- End stop for the swinging boom of a camera crane. The boom's toothed sector runs against it, through a soft sleeve of 45 mm outside diameter whose bore can suit the peg.
- It stands on the inner face of an aluminium side plate, 20 mm thick, in a reamed 25 mm through hole.
- From that face the sector occupies 5 to 30 mm, and the boom's own side begins at 30 mm.
- Worst blow: 23 kN, square to the peg.
- One of the two is moved to another hole now and then. Its fastening must be worked from the plate's outer face.
- Outdoors at times. Four a year.

One fastener is enough, worked from outside, so the peg's body is tapped M16 right through and drawn against the plate by a single screw. Its spigot is 24.95 mm for an easy fit, and only 6 mm long. The body can't pass the hole, so a peg that is moved must come out inward, where the boom's side stands 30 mm from the plate at every angle. At 28 mm over all the peg has 2 mm to spare there, and slides out sideways. With an 18 mm spigot on a 28 mm body it would be 16 mm too long. The spigot holds the peg against the blow's push: 23 kN on its 5 mm of full diameter press the aluminium with 184 MPa, and that yields at about 240. It is bored clear to 17 mm, so that the screw pulls on the body alone. The screw's 24 mm head would drop into the 25 mm hole, so it bears on a heavy washer, 17 × 40 × 6 mm, and pulls on the plate and not on the spigot's end.

Outside the plate the peg is 35 mm in diameter and 22 mm long. That covers 17 of the sector's 25 mm and stays 8 mm off the boom's side. The blow acts 13.5 mm from the plate: 23 kN × 13.5 mm = 311 N m, which gives 77 MPa in the body with its bore. S355 bears that easily. The short spigot can't keep the peg from tipping, so the screw must be tight enough to keep the foot closed on the plate and let it carry the bending.

The foot has a collar, 40 mm across and 4 mm thick, which lies clear under the sector. The sleeve stands on it, so the sleeve's designer is asked to cut it to 18 mm. Without the collar, a screw that is sure to keep the foot closed presses its rim on the aluminium with up to 303 MPa, well past yield. The screw is an M16 × 45 of class 10.9, which reaches 19 mm into the body's thread. It is tightened to 250 N m: that gives about 78 kN, or 59 to 98 kN with a torque wrench's scatter, and 45 kN keep the collar closed. Its rim then presses with 203 MPa at most. Above the collar the foot sees up to 183 MPa from blow and screw together, where S355 yields at 345. The washer must be a hardened one, as the screw's head lies wholly over the hole and shears it with up to 217 MPa.

It is turned in two holdings and zinc-plated.

CAD program (FreeCAD, mm):

```python
"""Boom peg."""

import math
import FreeCAD as App
import Part
from FreeCAD import Vector

PILOT_PLAY = 0.05
BOOM_PEG_D = 35
BOOM_PEG_L = 22                                # with the spigot 28, to pass between the side plate and the boom
BOOM_PEG_SPIGOT = (25, 6)                      # diameter of the side plate's reamed hole, and the spigot's length
BOOM_PEG_COLLAR = (40, 4)                      # diameter and thickness


def turn(profile):
    """Revolves (radius, z) points about z; a third number chamfers that corner."""
    points = []
    for k, (r, z, *size) in enumerate(profile):
        for other in (profile[k - 1], profile[(k + 1) % len(profile)]) if size else ():
            step = size[0] / math.dist((r, z), other[:2])
            points.append(Vector(r + (other[0] - r) * step, 0, z + (other[1] - z) * step))
        points += [] if size else [Vector(r, 0, z)]
    face = Part.Face(Part.makePolygon(points + points[:1]))
    return face.revolve(Vector(0, 0, 0), Vector(0, 0, 1), 360)


spigot, end = (BOOM_PEG_SPIGOT[0] - PILOT_PLAY) / 2, -BOOM_PEG_SPIGOT[1]
collar, collar_top = BOOM_PEG_COLLAR[0] / 2, BOOM_PEG_COLLAR[1]
# The thread starts at the plate's face, and the spigot is bored clear of the screw
peg = turn([(8.5, end), (spigot, end, 1), (spigot, 0), (collar, 0, 0.5), (collar, collar_top, 0.5), (BOOM_PEG_D / 2, collar_top),
            (BOOM_PEG_D / 2, BOOM_PEG_L, 1.5), (8, BOOM_PEG_L), (8, 0), (8.5, 0)])

result = peg
Part.show(result)
```
